- Job: close the U-shaped opening below the compartment door of an indoor delivery robot, and hide the door when it slides down behind.
- Datum: x from the centre plane, y from the robot's upright axis, z from the floor.
- Front shell: its lip's rear face follows |x/200|^2.2 + |y/200|^2.2 = 1. Visible edge through (x, z) 0, 382; 40, 392; 72, 421; 98, 465; 121, 527; 138, 603. The lip's bevel covers a further 47 mm at the foot and 16 mm at the top.
- Door: outer face on the same curve with 194 for 200. Shut, its lower edge is at z 596; open, its top is at 601.
- Air grille: foot through 0, 388; 38, 398; 70, 428; top at 448, 96 wide; R32 sides.
- Four camera panes, 14.6 across, at z 551, x ±19 and ±57, on a strip 1.5 thick behind the panel.
- Load: knocks and wiping only.
- 3,000 a year.

The panel is a visible curved skin with no frame load, so I mould it in ABS, which also gives the openings at no extra work.

The door sets the thickness. Between lip and door there are 6 mm, and the camera strip needs 1.5 of them. A 2.5 mm wall with 0.1 mm glue lines leaves 1.8 mm between strip and door.

The outer face lies at 199.9, one glue line behind the lip. The edge runs under the shell's bevel, a third of the way at the foot and half at the top, which hides it and gives a bonding band. The top edge at 603 overlaps the shut door by 7 mm and stands 2 mm above the open one.

The grille's opening is 0.2 mm larger all round than the grille. The four ports are 15 mm, so the panes have 0.2 mm all round too. Outline, opening and ports are all cut straight along y. The mould opens that way and needs no slides.

CAD program (FreeCAD, mm):

```python
"""U panel."""

import math
import FreeCAD as App
import Part
from FreeCAD import Vector

SEAM = 0.2
BOND = 0.1
FULL = 2.2  # exponent of the upper section: 2 is a circle
CORE = 200  # half width of the rear face of the front shell's lip, to which the panel is glued
DOOR_NOTCH = [  # x and z of the bevel's inner edge, then of its outer edge
    (0, 382, 0, 335), (40, 392, 50, 348), (72, 421, 90, 388), (98, 465, 120, 448), (121, 527, 142, 522), (138, 603, 154, 602),
    (145, 700, 158, 700), (147, 780, 159, 780), (150, 825, 162, 820), (158, 853, 169, 845), (174, 878, 183, 868)]
SILL_Z, PANEL_T = 603, 2.5
PORT_Z, PORT_PITCH, PORT_D = 551, 38, 15
GRILLE_LINE, GRILLE_TOP = [(0, 388), (38, 398), (70, 428)], 448


def facing(x, z):
    """The point at x and z on the sketch plane, which lies at y = -100."""
    return Vector(x, -100, z)


def polar(r, angle):
    """The point at r, turned from -y toward +x."""
    return r * math.sin(math.radians(angle)), -r * math.cos(math.radians(angle))


def both_sides(half):
    """A symmetric line from its right half, which starts on the middle."""
    return [(-x, *rest) for x, *rest in half[:0:-1]] + [tuple(p) for p in half]


def spline(points):
    """Smooth edge through points of the sketch plane."""
    curve = Part.BSplineCurve()
    curve.interpolate([facing(*p) for p in points])
    return curve.toShape()


def clamped_spline(points, start, end):
    """Cubic edge through points at the parameters 0, 1, 2..., with the given derivatives at its ends."""
    last = len(points) - 1
    poles = [points[0], points[0] + start * (1 / 3), *points[1:-1], points[-1] - end * (1 / 3), points[-1]]
    weights = [(1 / 6, 2 / 3, 1 / 6)] * (last - 1)  # of the three poles that act on each inner point
    weights[0] = (1 / 4, 7 / 12, 1 / 6)
    weights[-1] = (1 / 6, 7 / 12, 1 / 4)
    for _ in range(60):  # the poles settle to well below a nanometre
        for i, (before, own, after) in enumerate(weights, 1):
            poles[i + 1] = (points[i] - poles[i] * before - poles[i + 2] * after) * (1 / own)
    curve = Part.BSplineCurve()
    curve.buildFromPolesMultsKnots(poles, [4] + [1] * (last - 1) + [4], [float(k) for k in range(last + 1)], False, 3)
    return curve.toShape()


def radius_arc(p, q, r):
    """Arc from p to q that bulges to the right, seen from the front."""
    chord = q - p
    sagitta = r - math.sqrt(r ** 2 - (chord.Length / 2) ** 2)
    side = Vector(chord.z, 0, -chord.x).normalize()
    return Part.Arc(p, (p + q) * 0.5 + side * sagitta, q).toShape()


def front_prism(edges):
    """An outline on the sketch plane, extruded toward -y."""
    return Part.Face(Part.Wire(edges)).extrude(Vector(0, -130, 0))


def oval_point(a, b, n, angle, z):
    x, y = polar(1, angle)
    r = (abs(x / a) ** n + abs(y / b) ** n) ** (-1 / n)
    return Vector(r * x, r * y, z)


def half_oval(z, a, b, n, past):
    """The half section on the -y side. It leaves y = 0 with draft, and is closed beyond it."""
    points = [oval_point(a, b, n, angle, z) for angle in range(-90, 91, 15)]
    step = a * math.radians(15)
    curve = clamped_spline(points, Vector(0.02, -1, 0) * step, Vector(0.02, 1, 0) * step)
    corners = [points[-1], Vector(a, past, z), Vector(-a, past, z), points[0]]
    return Part.Wire([curve, *Part.makePolygon(corners).Edges])


def column(r, z0, z1):
    """Upright half body of the upper section."""
    return Part.Face(half_oval(z0, r, r, FULL, 220 - r)).extrude(Vector(0, 0, z1 - z0))


def curved_sheet(outline, r, t):
    """What an outline, seen from the front, cuts from a wall of the upper section."""
    wall = column(r, 320, 900).cut(column(r - t, 310, 910))
    return wall.common(front_prism(outline))


def grille_outline(grow):
    (_, z0), (x1, z1), (x2, z2) = GRILLE_LINE
    line = both_sides([(0, z0 - grow), (x1 + grow / 2, z1 - grow), (x2 + 1.5 * grow, z2)])
    left, right = facing(*line[0]), facing(*line[-1])
    top_right = facing(48 + grow / 2, GRILLE_TOP + grow)
    top_left = facing(-48 - grow / 2, GRILLE_TOP + grow)
    return [
        spline(line),
        radius_arc(right, top_right, 32),
        Part.makeLine(top_right, top_left),
        radius_arc(top_left, left, 32),
    ]


PORTS = [((k - 1.5) * PORT_PITCH, PORT_Z) for k in range(4)]
PANEL_R = CORE - BOND

# it reaches under the shell's bevel: a third of the way at the foot, half at the top
edge = both_sides([(x + min(8, x / 8), z + (low - z) / 3) for x, z, _, low in DOOR_NOTCH[:5]] + [(DOOR_NOTCH[5][0] + 8, SILL_Z)])
outline = [spline(edge), Part.makeLine(facing(*edge[-1]), facing(*edge[0]))]

part = curved_sheet(outline, PANEL_R, PANEL_T)
part = part.cut(front_prism(grille_outline(SEAM)))
for x, z in PORTS:
    part = part.cut(Part.makeCylinder(PORT_D / 2, 130, facing(x, z), Vector(0, -1, 0)))

result = part
Part.show(result)
```
